Datum: floor under the ankle axis; x right, y forward, z up, in mm.

- Carries a shoe in an ankle brace and turns with it about an axis at z 87.
- Shoe: heel up to 80 wide with its back near y -64; waist up to 90 wide at y 54 to 84. Its underside lies at z 7 or lower.
- A metal arm each side lies flat at x ±50 and stands on a shoulder at z 55.4. M3 screws at y -12.5 and 15.5, z 60.
- Rubber treads, undersides at z 0, 72 long crosswise: 16 × 4 at y -14, 12 × 3 at y 69. Each has 4 mm holes at x ±29.
- Forefoot strap, 15 wide, at y 70, leaning 17° forward as it rises. Left: buckle with M3 screw at (-56, 70, 16) and a 3 mm peg 5.7 above. Right: the strap loops through.
- Loads: 77 N down at y 69; 150 N up there from a stone; 384 N per arm screw; strap 200 N.
- Rain and grit. 5,000 a year.

The shoe needs support at heel and waist only, so the cradle is an open frame with two bands under the sole. It is moulded in PA6-GF30, with the core where the shoe goes and side windows that open toward the slides.

The walls are 3.2 mm, and 2.5 mm round the heel. They lean out 2.5° and flare 3° forward, which gives draft and follows a shoe's plan.

The front band is 4 mm thick. A 150 N stone at the middle of 93 mm gives 3.5 N·m and about 60 MPa at the tread's pocket, with the ends taken as free. The rear band is 3 mm, because its tread is thicker and both bands have their tops at z 6.

Each tread lies 1 mm deep in a pocket on two 3.8 mm studs, which take the shear. The struts swell to flat seats with a shoulder under each foot of the metal arm. The screws go into inserts 4 mm across and 4 mm long, where 384 N makes 24 MPa at the rear. At the front the wall is only 3.7 mm: that makes 26 MPa, and the insert's end stands 0.3 mm out on the shoe's side. The two ends are 92 mm apart, which clears a 90 mm shoe. The left post is a cored block for the buckle; the right one has a 3 × 16 mm slot.

The part in build123d (millimetres):

```python
"""Cradle."""

import math
from functools import cache
from build123d import *

ANKLE_Z = 87
FORK_X = 45.5  # from here the thicknesses below add up to the metal arm's seat, TANG_X = 50
PLATE_T = 2
BUSH_FLANGE = 0.5
SECTOR_X = FORK_X + PLATE_T + BUSH_FLANGE
SECTOR_T = 4.5
TANG_T = 2.5
TANG_FOOT = -31.5
SECTOR_PARTING = SECTOR_T - TANG_T
TANG_X = SECTOR_X + SECTOR_PARTING
TANG_SCREWS = [(-12.5, -27), (15.5, -27)]
INSERT_D = 4
HEEL_Y, HEEL_R, CRADLE_T, HEEL_T = -21.8, 44.8, 3.2, 2.5  # at the floor
CRADLE_FLARE, CRADLE_LEAN, SOLE_R, SOLE_IN_R = 3, 2.5, 5.5, 2.5
SOLE_T = 6  # band and tread under the shoe
NECK_Z, CRADLE_DRAFT, CRADLE_EDGE = 74.3, 1, 1.3
SHOULDER_H, SHOULDER_RUN, SHOULDER_FALL = 1.8, 14, 5  # the struts swell up to a shoulder under each foot of the metal arm
RIDGE_Z, RIDGE_H, RIDGE_HALF, RIDGE_BACK = 31.3, 1.3, 7.5, 2
REAR_BAND, FRONT_BAND = (-25.5, -7), (54, 84)
CRADLE_SIDE = [(-76, 21.5, 0), (-76, 41, 0), (-35, 41, 14), (-11, NECK_Z, 3), (12.5, NECK_Z, 2), (12.5, 70, 4), (62, 31.5, 6), (86, 24, 3),
               (FRONT_BAND[1], -3, 0), (FRONT_BAND[0], -3, 0), (FRONT_BAND[0], SOLE_T + 1, 1.2), (-18, 27.5, 9), (REAR_BAND[1], -3, 0), (REAR_BAND[0], -3, 0), (REAR_BAND[0], SOLE_T + 1, 4), (-32, 21.5, 5)]
CRADLE_WINDOW = [(-11, 39.5, 1.5), (-12.5, 51, 12), (0, 63, 5), (55, 23.5, 2), (55, 19, 2)]
REAR_TREAD, FRONT_TREAD = (-14, 16, 4), (69, 12, 3)
TREAD_L, TREAD_R, TREAD_SUNK, TREAD_PLAY = 72, 3, 1, 0.15
REAR_FLOOR, FRONT_FLOOR, FLOOR_STEP = REAR_TREAD[2] - TREAD_SUNK, FRONT_TREAD[2] - TREAD_SUNK, 25  # the bands are 3 and 4 thick
TREAD_KEYS = [(-29, 0), (29, 0)]
KEY_D = 3.8
TREAD_RIM = 2.4  # under the heel the rear band widens to give its pocket this rim
POST_Y, POST_Z, POST_TILT, POST_X = 70, 16, 17, 56  # seat of the forefoot buckle
POST_BLOCK, POST_POCKET, POST_POCKET_AT, POST_POCKET_DEPTH = (19, 11), (2.6, 7), -6, 5
POST_SLOT_AT = 5
STRAP_SLOT = 3
FOOT_W = 15
PEG_AT = 5.7
PEG_L = 2
PEG_HOLE = 3.1
BEHIND = Plane.XZ  # sketches seen from behind; their normal points rearward
SIDE = Plane.YZ  # sketches seen from the right


def sin(degrees):
    return math.sin(math.radians(degrees))


def cos(degrees):
    return math.cos(math.radians(degrees))


def tan(degrees):
    return math.tan(math.radians(degrees))


def rounded(corners):
    """A closed outline through corners (x, y, radius)."""
    with BuildSketch() as sketch:
        with BuildLine():
            Polyline([c[:2] for c in corners], close=True)
        make_face()
        for x, y, radius in corners:
            if radius:
                fillet(sketch.vertices().sort_by_distance((x, y, 0))[0], radius)
    face = sketch.face()
    return face if face.normal_at().Z > 0 else -face


def prism(plane, points, start, end):
    """A polygon on the plane, extruded between two offsets."""
    face = Face(Wire.make_polygon([(*p, 0) for p in points]))
    return Solid.extrude(plane.offset(start) * face, plane.z_dir * (end - start))


def tub(inset, back, floor, corner):
    """A solid with the cradle's plan and lean, so far inside its outer face, standing on that floor."""
    with BuildPart() as form:
        with BuildSketch(Plane.XY.offset(floor)):
            with BuildLine():
                r, y = HEEL_R - inset + floor * tan(CRADLE_LEAN), HEEL_Y - back
                side = (r * cos(CRADLE_FLARE), y - r * sin(CRADLE_FLARE))
                front = side[0] + (110 - side[1]) * tan(CRADLE_FLARE)
                ThreePointArc((-side[0], side[1]), (0, y - r), side)
                Polyline(side, (front, 110), (-front, 110), (-side[0], side[1]))
            make_face()
        extrude(amount=100 - floor, dir=(0, 0, 1), taper=-CRADLE_LEAN)
        fillet(form.edges().group_by(Axis.Z)[0].filter_by(lambda e: e.center().Y < 100), corner)
    return form.part


@cache
def shoe_form(inner):
    """The cradle's outside as a solid, or the room for the shoe."""
    if inner:
        return tub(CRADLE_T, CRADLE_T - HEEL_T, SOLE_T, SOLE_IN_R)
    step = BEHIND.offset(-FLOOR_STEP)
    return tub(0, 0, REAR_FLOOR, SOLE_R).solid().split(step, Keep.TOP) + tub(0, 0, FRONT_FLOOR, SOLE_R).solid().split(step, Keep.BOTTOM)


def post_plane(side):
    """The seat of the forefoot buckle: x up along the strap, z outward."""
    return Plane((side * POST_X, POST_Y, POST_Z), x_dir=(0, sin(POST_TILT), cos(POST_TILT)), z_dir=(side, 0, 0))


def tread_pockets():
    with BuildPart() as pockets:
        for y, width, thickness in (REAR_TREAD, FRONT_TREAD):
            with BuildSketch(Plane((0, y, thickness))):
                RectangleRounded(TREAD_L + 2 * TREAD_PLAY, width + 2 * TREAD_PLAY, TREAD_R + TREAD_PLAY)
            extrude(amount=TREAD_SUNK + 0.5, dir=(0, 0, -1), taper=-3)
    return pockets.solids()


def tread_keys():
    return [Solid.make_cone(KEY_D / 2 - 0.1, KEY_D / 2, thickness + 0.5 - FRONT_FLOOR, Plane((x, y, FRONT_FLOOR))) for y, _, thickness in (REAR_TREAD, FRONT_TREAD) for x, _ in TREAD_KEYS]


@cache
def cradle_skin():
    """The cradle's outside, still solid where the shoe goes."""
    joint = SIDE.shift_origin((0, 0, ANKLE_Z))
    with BuildPart() as frame:  # the open frame seen from the right, with draft toward the slide
        with BuildSketch(SIDE):
            add(rounded(CRADLE_SIDE))
            add(rounded(CRADLE_WINDOW), mode=Mode.SUBTRACT)
        extrude(amount=58, taper=CRADLE_DRAFT)
    foot, root = ANKLE_Z + TANG_FOOT - 0.1, TANG_X - SHOULDER_FALL
    with BuildPart() as neck:  # it swells to a flat seat for the metal arm
        with BuildSketch(SIDE.offset(root)):
            add(rounded(CRADLE_SIDE))
            add(rounded(CRADLE_WINDOW), mode=Mode.SUBTRACT)
            offset(amount=-0.9)
        extrude(amount=SHOULDER_FALL + 2, taper=2)
        top = TANG_X + SHOULDER_H
        add(prism(BEHIND, [(root - 1, foot - SHOULDER_RUN), (top - SHOULDER_FALL, foot - SHOULDER_RUN), (top, foot - 1), (top, ANKLE_Z), (root - 1, ANKLE_Z)], -60, 33), mode=Mode.INTERSECT)
        add(prism(BEHIND, [(0, 0), (60, 0), (60, SOLE_T + 30), (0, SOLE_T + 30)], -60, 33), mode=Mode.SUBTRACT)
    with BuildPart() as cradle:
        add(shoe_form(False))
        add(frame.part, mode=Mode.INTERSECT)
        outside = [e for e in cradle.edges() if e.center().X > 0.5 and all(shoe_form(False).shell().distance_to(e @ t) < 0.01 for t in (0.3, 0.7))]
        fillet([e for e in outside if frame.part.shell().distance_to(e @ 0.5) < 0.01], CRADLE_EDGE)
        with BuildSketch(SIDE):  # ridge round the heel band
            r = HEEL_R + RIDGE_Z * tan(CRADLE_LEAN) + RIDGE_H - RIDGE_BACK
            y = HEEL_Y - RIDGE_BACK
            foot = y - r + RIDGE_H + 0.4
            Polygon((y - r, RIDGE_Z), (foot, RIDGE_Z - RIDGE_HALF), (foot + 2, RIDGE_Z - RIDGE_HALF), (foot + 2, RIDGE_Z + RIDGE_HALF), (foot, RIDGE_Z + RIDGE_HALF), align=None)
        revolve(axis=Axis((0, y, 0), (0, 0, 1)), revolution_arc=80)
        add(neck.part)
        with BuildSketch(Plane.XY.offset(REAR_FLOOR)):  # the rear band widens under the heel, with draft toward the slide
            x, y = TREAD_L / 2 + TREAD_RIM, REAR_TREAD[0] + REAR_TREAD[1] / 2 + TREAD_RIM
            add(rounded([(0, REAR_TREAD[0], 0), (x, REAR_TREAD[0], 0), (x, y, TREAD_R + TREAD_RIM), (0, y + x * tan(CRADLE_DRAFT), 0)]))
        extrude(amount=SOLE_T + 1 - REAR_FLOOR)
        add(prism(BEHIND, [(TANG_X, foot), (TANG_X + 5, foot - 0.1), (TANG_X + 5, ANKLE_Z), (TANG_X, ANKLE_Z)], -50, 40), mode=Mode.SUBTRACT)
        with BuildSketch(joint.offset(TANG_X)):
            with Locations(*TANG_SCREWS):
                Circle(INSERT_D / 2)
        extrude(amount=-7, mode=Mode.SUBTRACT)
        mirror(about=Plane.YZ)
        add(tread_pockets(), mode=Mode.SUBTRACT)
        add(tread_keys())
        with BuildSketch(post_plane(-1)):  # block for the forefoot buckle, cored from under it
            RectangleRounded(*POST_BLOCK, 1.2)
        extrude(amount=-7, taper=-2)
        with BuildSketch(post_plane(-1)):
            with Locations((POST_POCKET_AT, 0)):
                RectangleRounded(*POST_POCKET, 0.8)
            with Locations((PEG_AT, 0)):
                Circle(PEG_HOLE / 2 + PEG_L * tan(1))
        extrude(amount=-POST_POCKET_DEPTH, taper=1, mode=Mode.SUBTRACT)
        with BuildSketch(post_plane(-1).offset(-10)):
            Circle(INSERT_D / 2 - 0.1)
        extrude(amount=10, taper=-0.6, mode=Mode.SUBTRACT)
        with BuildSketch(post_plane(1).offset(-10)):
            with Locations((POST_SLOT_AT, 0)):
                RectangleRounded(STRAP_SLOT, FOOT_W + 1, 0.8)
        extrude(amount=10, taper=-1, mode=Mode.SUBTRACT)
    return cradle.part


with BuildPart() as cradle:
    add(cradle_skin())
    add(shoe_form(True), mode=Mode.SUBTRACT)

result = cradle.part
```
